- Bolts a servo motor to a machine and carries its front bearing and shaft seal.
- Datum: shaft axis and mounting face; "behind" is toward the motor. Places across the face are seen from the machine, x to the right and y up.
- Machine: 110 square face, 95 h7 pilot 5 high, four M8 screws on a 130 circle at 45°.
- Housing: front face 12 behind, bore 97 H7. M5 threads at (49, -30) and every quarter turn; 3 mm dowel at radius 52.5, 225°, standing out 4. Outline 110 square, each corner notched for the M8 heads through (55, 36), (42.5, 36), (36, 42.5) and (36, 55).
- Bearing 22 x 56 x 16, from 6 to 22 behind; its outer ring is held both ways.
- Shaft circlip 22 x 1.2, against the bearing's front; it goes in from the machine's side, before the seal, and spreads to 31 across.
- Lip seal 22 x 35 x 7, from 3 in front to 4 behind.
- Winding starts 27 behind.
- Bearing load: 1,013 N radial, 385 N forward or 245 N rearward. Torque reaction: 6 N m.
- Coolant must not pass the housing joint.
- Yearly need: 20,000.

A deep boss, ribs and many holes at 20,000 a year suit a die casting in A380, with the fits machined afterwards.

- **Bearing boss:** Ø64 gives 4 mm of wall round the bearing, and 2.5 mm at the Ø59 circlip groove. It ends 26.5 behind the face, just short of the winding. Forward thrust lands on a solid shoulder, rearward thrust on the circlip.
- **Web:** 4 mm thick between the front recess and the back. Five ribs, 4 mm wide, join the seal hub to the pilot ring and stay 2 mm below the pilot's top.
- **Plate:** 12 mm thick for the screws. A groove 6.5 mm deep from the back keeps the casting's walls thin.
- **Joint:** a Ø96.96 spigot, 6 long, with a groove that squeezes a 1.5 mm O-ring by 0.35 mm.
- **M5 heads:** sunk 6 mm, so they stay below the mounting face.

The model, in FreeCAD:

```python
"""Front flange. z = 0 is the mounting face, and the motor lies toward -z."""

import math

import FreeCAD as App
import Part
from FreeCAD import Vector

FRAME = 110
STOCK = 0.5  # left on cast faces for machining
DRAFT, CORE_DRAFT = 1, 2.5  # outside and inside of the die castings
LEAD_IN = 0.5
SPIGOT_PLAY = 0.04
DRILL_POINT = 140
FLANGE_T, FLANGE_CORNER = 12, 5
PILOT_D, PILOT_FIT, PILOT_H = 95, 0.02, 5
MOUNT_PCD, MOUNT_HOLE = 130, 9
RECESS_D, RECESS_FLOOR, HUB_D = 84, -1, 42
RIBS, RIB_W, RIB_TOP, RIB_EDGE, LEDGE = 5, 4, 3, 0.8, 1.5
FLANGE_BACK = -5  # inner face of the web
FRONT_BOSS_D, FRONT_BOSS_END, WEB_BORE, RELIEF_D = 64, -26.5, 32, 49
SPIGOT_L, SPIGOT_WALL = 6, 4
CORING_D, CORING_DEEP, CORING_FROM, CORING_LAND = 104, 6.5, 25, 1  # keeps the casting's walls thin
TIE_AT = (49, -30)  # one of the four M5 screws into the housing
TIE_HOLE = 5.5
TIE_SEAT = 9
TIE_SINK = 6
DOWEL_R, DOWEL_ANGLE, DOWEL_D, DOWEL_L, DOWEL_HOLE = 52.5, 225, 3, 8, 3.1  # ISO 2338
BAND = 20
FIN_PITCH = 5.2
GROOVE_DEPTHS = (3.5, 5, 7, 2, 2)  # the housing's cooling grooves, from the middle of each side outward; only their number counts here
SIDE_HALF = BAND / 2 + len(GROOVE_DEPTHS) * FIN_PITCH
NOTCH_ROOT = 42.5
FRONT_SEAT = 97
FRONT_BEARING, FRONT_BEARING_AT = (22, 56, 16), -22  # 63/22
SEAL_OD = 35
SEAL_W = 7
SEAL_AT = 3
BORE_CLIP_GROOVE = 59
BORE_CLIP_SLOT = 2.15
GLAND_W = 2
GLAND_DEEP = 1.15
GLAND_FROM = 1.5
ORIGIN, AXIS = Vector(0, 0, 0), Vector(0, 0, 1)


def turned(x, y, degrees):
    a = math.radians(degrees)
    return x * math.cos(a) - y * math.sin(a), x * math.sin(a) + y * math.cos(a)


def pattern(x, y, count=4, start=0):
    return [turned(x, y, start + 360 * k / count) for k in range(count)]


def lean(height, degrees=CORE_DRAFT):
    return abs(height) * math.tan(math.radians(degrees))


TIES = pattern(*TIE_AT)
MOUNTS = pattern(MOUNT_PCD / 2, 0, start=45)
DOWEL_AT = turned(DOWEL_R, 0, DOWEL_ANGLE)


def joined(pieces):
    """A closed wire through pieces, each one point or the three points of an arc, with lines between them."""
    edges = []
    for k, piece in enumerate(pieces):
        if len(piece) == 3:
            edges.append(Part.Arc(*piece).toShape())
        start, end = piece[-1], pieces[(k + 1) % len(pieces)][0]
        if start.distanceToPoint(end) > 1e-6:
            edges.append(Part.LineSegment(start, end).toShape())
    return Part.Wire(edges)


def revolved(corners):
    """A round body from its half section, as corners (radius, z), or (radius, z, rounding)."""
    points = [Vector(c[0], 0, c[1]) for c in corners]
    pieces = []
    for k, corner in enumerate(corners):
        p = points[k]
        if len(corner) < 3:
            pieces.append([p])
            continue
        r = corner[2]
        a = (points[k - 1] - p).normalize()
        b = (points[(k + 1) % len(points)] - p).normalize()
        half = a.getAngle(b) / 2
        reach = r / math.tan(half)
        middle = (a + b).normalize() * (r / math.sin(half) - r)
        pieces.append([p + a * reach, p + middle, p + b * reach])
    return Part.Face(joined(pieces)).revolve(ORIGIN, AXIS, 360)


def rim(arcs, inset, z):
    """A level outline of arcs (x, y, radius, from angle, to angle), moved in by inset.

    The angles are those of the outward normal. Hollow arcs have a negative radius, and sharp inner corners have none.
    """
    pieces = []
    for x, y, r, a, b in arcs:
        pieces.append([Vector(x, y, z) + Vector(*turned(r - inset, 0, angle), 0) for angle in (a, (a + b) / 2, b)])
    return joined(pieces)


def drafted(arcs, base, degrees, low, high):
    """A body from z = low to high that has its full outline at z = base."""
    return Part.makeLoft([rim(arcs, lean(z - base, degrees), z) for z in (low, high)], True, True)


def four_times(arcs):
    return [(*turned(x, y, q), r, a + q, b + q) for q in (0, 90, 180, 270) for x, y, r, a, b in arcs]


def point(d):
    return lean(d / 2, 90 - DRILL_POINT / 2)


def drilled(d, depth):
    """A blind hole from z = 0 down."""
    return revolved([(0, 1), (d / 2, 1), (d / 2, -depth), (0, -depth - point(d))])


def spigot(seat, root, way, length):
    """Corners (radius, z) of a spigot for that seat, from its root out past the O-ring groove to the lead-in."""
    r, floor = (seat - SPIGOT_PLAY) / 2, seat / 2 - GLAND_DEEP
    steps = [(r, 0), (r, GLAND_FROM), (floor, GLAND_FROM), (floor, GLAND_FROM + GLAND_W), (r, GLAND_FROM + GLAND_W), (r, length - LEAD_IN), (r - LEAD_IN, length)]
    return [(radius, root + way * z) for radius, z in steps]


def flange_coring():
    """A groove round the spigot that widens under the housing's corners and is bridged at the dowel"""
    root, side, outer, inner = NOTCH_ROOT - CORING_LAND / 2, SIDE_HALF - CORING_LAND, CORING_D / 2, FRONT_SEAT / 2 + 2 * STOCK
    start, deep = -FLANGE_T - 2 * STOCK, CORING_DEEP + 2 * STOCK
    mouth, top = -FLANGE_T - 1.5 * STOCK, start + deep
    # where the corner pockets run out into the round groove
    near, far = math.degrees(math.asin(CORING_FROM / outer)), math.degrees(math.asin(root / outer))
    arcs = four_times([
        (outer - 2, CORING_FROM + 2, 2, -90, 0),
        (outer - 2, side - 2, 2, 0, 90),
        (root, side, 0, 90, 45),
        (side + 1 - math.sqrt(2), root - 1, 1, 45, 90),
        (*turned(outer, 0, far), 0, 90, far),
        (0, 0, outer, far, 90 + near),
        (*turned(outer, 0, 90 + near), 0, 90 + near, 0),
    ])
    coring = drafted(arcs, start, 1.5, mouth, top)
    core = Part.makeCone(inner, inner + lean(FLANGE_T, 1.5), FLANGE_T, Vector(0, 0, start))
    bridge = Part.makeCone(DOWEL_D + STOCK, DOWEL_D + STOCK + lean(FLANGE_T), FLANGE_T, Vector(DOWEL_R, 0, start))
    for body in (core, bridge):
        coring = coring.cut(body.rotated(ORIGIN, AXIS, DOWEL_ANGLE))
    return coring.makeFillet(0.6, [e for e in coring.Edges if e.CenterOfMass.z > top - 0.01])


def rib_pocket():
    """The pocket between a rib along +x and the next one."""
    r, step = 4, 360 / RIBS
    outer, inner = RECESS_D / 2 - LEDGE, HUB_D / 2 + LEDGE
    o = math.degrees(math.asin((RIB_W / 2 + r) / (outer - r)))
    i = math.degrees(math.asin((RIB_W / 2 + r) / (inner + r)))
    arcs = [
        (*turned(outer - r, 0, o), r, -90, o),
        (0, 0, outer, o, step - o),
        (*turned(outer - r, 0, step - o), r, step - o, step + 90),
        (*turned(inner + r, 0, step - i), r, step + 90, step - i + 180),
        (0, 0, -inner, step - i + 180, i + 180),
        (*turned(inner + r, 0, i), r, i + 180, 270),
    ]
    pocket = drafted(arcs, RIB_TOP, 2 * CORE_DRAFT, RIB_TOP, RECESS_FLOOR)
    return pocket.makeFillet(1.5, [e for e in pocket.Edges if e.CenterOfMass.z < RECESS_FLOOR + 0.01])


def on_crest(edge):
    """Whether an edge is part of a pocket's rim."""
    v = edge.Vertexes[0]
    inside = HUB_D / 2 + LEDGE - 0.01 < math.hypot(v.X, v.Y) < RECESS_D / 2 - LEDGE + 0.01
    return inside and abs(v.Z - RIB_TOP) < 0.01 and abs(edge.CenterOfMass.z - RIB_TOP) < 0.01


def flange_casting():
    back, face, top, half = -FLANGE_T - STOCK, STOCK, PILOT_H + STOCK, FRAME / 2
    end = -FLANGE_T - SPIGOT_L - STOCK
    inside = FRONT_SEAT / 2 - SPIGOT_WALL
    r = 4
    across, along = half - r, half - FLANGE_CORNER + r - r * math.sqrt(2)
    casting = drafted(four_times([(across, along, r, 0, 45), (along, across, r, 45, 90)]), back, DRAFT, back, face)
    casting = casting.fuse(revolved([(0, face), (PILOT_D / 2 + STOCK + lean(PILOT_H), face), (PILOT_D / 2 + STOCK, top), (0, top)]))
    casting = casting.cut(flange_coring())
    casting = casting.fuse(revolved([(0, back), (FRONT_SEAT / 2 + STOCK + lean(SPIGOT_L), back), (FRONT_SEAT / 2 + STOCK, end), (0, end)]))
    # hollow round the bearing boss, which keeps the walls thin
    casting = casting.cut(revolved([(0, FRONT_BOSS_END - 1), (inside + lean(FRONT_BOSS_END - 1 - end), FRONT_BOSS_END - 1), (inside - lean(end - FLANGE_BACK), FLANGE_BACK, 2), (0, FLANGE_BACK)]))
    foot = FRONT_BOSS_D / 2 + lean(FRONT_BOSS_END - FLANGE_BACK)
    casting = casting.fuse(revolved([(0, FLANGE_BACK + 1), (foot + 3, FLANGE_BACK + 1), (foot + 3, FLANGE_BACK), (foot, FLANGE_BACK, 2), (FRONT_BOSS_D / 2, FRONT_BOSS_END - STOCK), (0, FRONT_BOSS_END - STOCK)]))
    casting = casting.removeSplitter()
    # the recess and its five pockets
    casting = casting.cut(revolved([(HUB_D / 2 - lean(3), PILOT_H + 1), (HUB_D / 2, RIB_TOP, 0.6), (RECESS_D / 2, RIB_TOP, 0.6), (RECESS_D / 2 + lean(3), PILOT_H + 1)]))
    pocket = rib_pocket()
    for k in range(RIBS):
        casting = casting.cut(pocket.rotated(ORIGIN, AXIS, 90 + 360 * k / RIBS))
    casting = casting.removeSplitter()
    return casting.makeFillet(RIB_EDGE, [e for e in casting.Edges if on_crest(e)])


far, pilot, bore, seal = FRAME, (PILOT_D - PILOT_FIT) / 2, FRONT_BEARING[1] / 2, SEAL_OD / 2
shoulder, groove, end = FRONT_BEARING_AT + FRONT_BEARING[2], FRONT_BEARING_AT - BORE_CLIP_SLOT, -FLANGE_T - SPIGOT_L
flange = flange_casting()
# mounting face and pilot
flange = flange.cut(revolved([(far, 0), (pilot, 0), (pilot, PILOT_H - LEAD_IN), (pilot - LEAD_IN, PILOT_H), (0, PILOT_H), (0, PILOT_H + 2), (far, PILOT_H + 2)]))
# joint face and spigot
flange = flange.cut(revolved([(far, -FLANGE_T), *spigot(FRONT_SEAT, -FLANGE_T, -1, SPIGOT_L), (RECESS_D / 2, end), (RECESS_D / 2, FRONT_BOSS_END), (0, FRONT_BOSS_END), (0, FRONT_BOSS_END - 2),
                              (far, FRONT_BOSS_END - 2)]))
# seal seat, bearing seat and circlip groove
flange = flange.cut(revolved([(0, PILOT_H), (seal + 0.3, PILOT_H), (seal, PILOT_H - 0.8), (seal, SEAL_AT - SEAL_W), (WEB_BORE / 2, SEAL_AT - SEAL_W), (WEB_BORE / 2, shoulder + 0.5),
                              (RELIEF_D / 2, shoulder + 0.5), (RELIEF_D / 2, shoulder), (bore, shoulder), (bore, FRONT_BEARING_AT), (BORE_CLIP_GROOVE / 2, FRONT_BEARING_AT), (BORE_CLIP_GROOVE / 2, groove),
                              (bore, groove), (bore, FRONT_BOSS_END + LEAD_IN), (bore + LEAD_IN, FRONT_BOSS_END), (0, FRONT_BOSS_END)]))
for x, y in MOUNTS:
    flange = flange.cut(Part.makeCylinder(MOUNT_HOLE / 2, FLANGE_T, Vector(x, y, -FLANGE_T)))
for x, y in TIES:
    flange = flange.cut(Part.makeCylinder(TIE_HOLE / 2, FLANGE_T, Vector(x, y, -FLANGE_T)))
    flange = flange.cut(Part.makeCylinder(TIE_SEAT / 2, TIE_SINK, Vector(x, y, -TIE_SINK)))
dowel_hole = drilled(DOWEL_HOLE, DOWEL_L / 2 + 0.5).rotated(ORIGIN, Vector(1, 0, 0), 180)
flange = flange.cut(dowel_hole.translated(Vector(*DOWEL_AT, -FLANGE_T)))

result = flange.removeSplitter()
Part.show(result)
```
